Along a robot's lower arm runs an open channel with a 42 mm corrugated conduit in it. This part closes the middle of the channel. The datum is the point midway between the two lowest screw threads; u runs across the arm and v along it.

- The channel spans u = ±43. The arm's face round it is flat.
- M5 threads are at u = ±50, v = 0, 154 and 306.
- The conduit leaves the channel at both ends and rubs on the cover's ends as the joints swing. The channel must be open below v = −25 and above v = 330.
- Two brackets for a second, outer conduit stand on the cover. Their M4 screws are at (17, 10), (17, 26), (27, 280) and (27, 296), with nuts behind. Each bracket may be pulled sideways with 50 N, 33 mm above the cover.
- Weld spatter falls on it. 1,000 are needed a year.

A flat plate does this job, so it is laser-cut from 3 mm S235 and powder-coated. It measures 112 × 330 mm, from v = −14 to 316, which covers all the screws and leaves both ends of the channel free for the conduit.

The ends are what could do damage. A laser-cut edge would saw through a plastic conduit that rubs on it at every cycle. Both ends are therefore rounded on the inside with a 2 mm radius on the mill, which leaves 1 mm of the thickness square. This is the reason for 3 mm sheet.

The brackets would do with less. A pull of 50 N at 33 mm gives 1,650 N mm; spread over 30 mm of plate, that is 1,650 / (30 × 3² / 6) = 37 MPa, under a sixth of the 235 MPa at which S235 yields; 2 mm sheet would see 83 MPa. Six 5.5 mm holes take the M5 screws and four 4.5 mm holes the brackets.

CAD program (CadQuery, mm):

```python
"""Arm cover. Both ends are rounded on the inside, where the conduit leaves the channel.

The origin lies on the arm's shoulder axis: the brief's datum is at x = -57, y = -193, z = 162.
u runs along x and v along z, and the cover's outside faces -y.
"""

import cadquery as cq


def grid(us, vs):
    return [(u, v) for u in us for v in vs]


PLATE = 3
CLEARANCE = {3: 3.4, 4: 4.5, 5: 5.5, 6: 6.6, 8: 9, 10: 11, 12: 13.5, 16: 18}
ARM_FACE = -193
ARM_COVER_SIDES, ARM_COVER_ENDS = (-113, -1), (148, 478)
ARM_COVER_LIP = 2
STAYS = [(-82, 180), (-72, 450)]
ARM_COVER_SCREWS = grid((-107, -7), (162, 316, 468))
STAY_FEET = grid((42,), (-8, 8))
STAY_SCREWS = [(u + du, v + dv) for u, v in STAYS for du, dv in STAY_FEET]

(left, right), (low, high), outside = ARM_COVER_SIDES, ARM_COVER_ENDS, ARM_FACE - PLATE

blank = cq.Workplane("XY", origin=(left, outside, low)).box(right - left, PLATE, high - low, centered=False)
rounded_ends = blank.edges("|X and >Y").fillet(ARM_COVER_LIP)

cover = (
    blank.edges("|Y").fillet(6)
    .intersect(rounded_ends)
    .copyWorkplane(cq.Workplane("XZ", origin=(0, outside, 0)))
    .pushPoints(ARM_COVER_SCREWS)
    .hole(CLEARANCE[5])
    .copyWorkplane(cq.Workplane("XZ", origin=(0, outside, 0)))
    .pushPoints(STAY_SCREWS)
    .hole(CLEARANCE[4])
)

result = cover
```
